- Roof of a sensor head, 1.47 m up on a mine robot. It comes off for work on the camera and gas sensor inside.
- The head is 230 mm wide outside. Measured from the middle of its front face, it is 239 mm long; the front recedes by 14 mm toward each side.
- Its rim is level for 68 mm to each side of the middle and then falls 16 mm to the sides.
- Two lugs with M5 threads stand on the centre line, 13 and 226 mm behind the front. Their tops are 2 mm above the rim.
- A cooling sprinkler sprays over the head, and the inside must stay dry.
- Fitters wear gloves. 60 a year.

Water has to run off, and a fitter in gloves should be able to open the head. The cap is a piece of 2 mm S235, laser-cut and folded twice along its length.

A 136 mm flat lies over the level part of the rim. The two flanks fall by about 19 degrees and follow the head's shoulders, so no water stands on them. The cap ends flush with the head's outer faces; its front edge recedes at the sides like the head's own.

Two 6 mm holes on the centre line take M5 screws into the lugs. The lugs hold the cap 2 mm above the rim, and a 3 mm foam tape in that gap is squeezed by a third. The lugs also end the squeeze, so hard tightening cannot crush the tape or bow the sheet. It is tumbled and painted.

Under each screw's head goes a stainless washer faced with EPDM, 14 mm across. The flat is level and holds a film of water, and both screw holes lie inside the tape, with 0.5 mm of play round each screw: past a bare screw, water would creep down to the camera and gas sensor. Tightened, the rubber closes on the sheet and round the screw. The screws are M5 x 10, to make up for the washer's thickness.

The model, in build123d:

```python
"""Head cap. z points up and y to the rear: the middle of the head's front face lies at y = 58, and the level part of its rim at z = 191."""

import math
from build123d import *

SKIN = 2
SKIN_R = 2
HEAD_HALF, HEAD_H, HEAD_EAVE, HEAD_BACK = 113, 191, 175, 295
FACE_HALF = 68
FACE_Y = 60
CHEEK_Y = 74
CAP_GAP = 2
CAP_LUG = (24, 22, 6)
CAP_SCREWS = (FACE_Y + CAP_LUG[1] / 2, HEAD_BACK - CAP_LUG[1] / 2)
THROUGH = 1500


def both_sides(half):
    """An outline from its +x half."""
    return [*half, *[(-p[0], *p[1:]) for p in reversed(half)]]


def holes(d, places, plane=Plane.XY, depth=None):
    with Locations(*[plane.location * Pos(*p) for p in places]):
        Hole(d / 2, depth or THROUGH)


def fold(facets, thickness, radius):
    """Sheet metal on the outside of flat facets, with a bend wherever two of them share an edge."""
    corners = [[Vector(p) for p in facet] for facet in facets]
    faces = [Face(Wire.make_polygon(c)) for c in corners]
    inside = sum((f.center() for f in faces), Vector()) / len(faces)
    normals = [f.normal_at() * math.copysign(1, f.normal_at().dot(f.center() - inside)) for f in faces]
    bends = []
    for i in range(len(faces)):
        for j in range(i):
            shared = [p for p in corners[i] if any((p - q).length < 1e-6 for q in corners[j])]
            if len(shared) == 2:
                along, angle = normals[i].cross(normals[j]).normalized(), normals[i].get_angle(normals[j])
                centre = shared[0] - (normals[i] + normals[j]).normalized() * radius / math.cos(math.radians(angle / 2))
                for k, way in ((i, normals[i].cross(along)), (j, along.cross(normals[j]))):
                    faces[k] = faces[k].split(Plane(centre, z_dir=way), Keep.TOP)
                bends.append((i, j, centre, along, angle))
    for face, normal in zip(faces, normals):
        extrude(face, thickness, dir=normal)
    for i, j, centre, along, angle in bends:
        spans = [sorted((Vector(v) - centre).dot(along) for v in faces[k].vertices() if (Vector(v) - centre - normals[k] * radius).cross(along).length < 1e-4) for k in (i, j)]
        a, b = centre + along * max(s[0] for s in spans), centre + along * min(s[-1] for s in spans)
        near, far = normals[i] * radius, normals[i] * (radius + thickness)
        revolve(Face(Wire.make_polygon([a + near, b + near, b + far, a + far])), Axis(centre, along), angle)


def strips(one_end, other_end):
    """The facets between two open sections."""
    return [[one_end[k], one_end[k + 1], other_end[k + 1], other_end[k]] for k in range(len(one_end) - 1)]


top, eave = HEAD_H + CAP_GAP, HEAD_EAVE + CAP_GAP
with BuildPart() as cap:
    fold(strips(both_sides([(HEAD_HALF + SKIN, CHEEK_Y - SKIN, eave), (FACE_HALF, FACE_Y - SKIN, top)]), both_sides([(HEAD_HALF + SKIN, HEAD_BACK + SKIN, eave), (FACE_HALF, HEAD_BACK + SKIN, top)])), SKIN, SKIN_R)
    holes(6, [(0, y) for y in CAP_SCREWS])  # each is sealed by a washer faced with EPDM, under the screw's head

result = cap.part
```
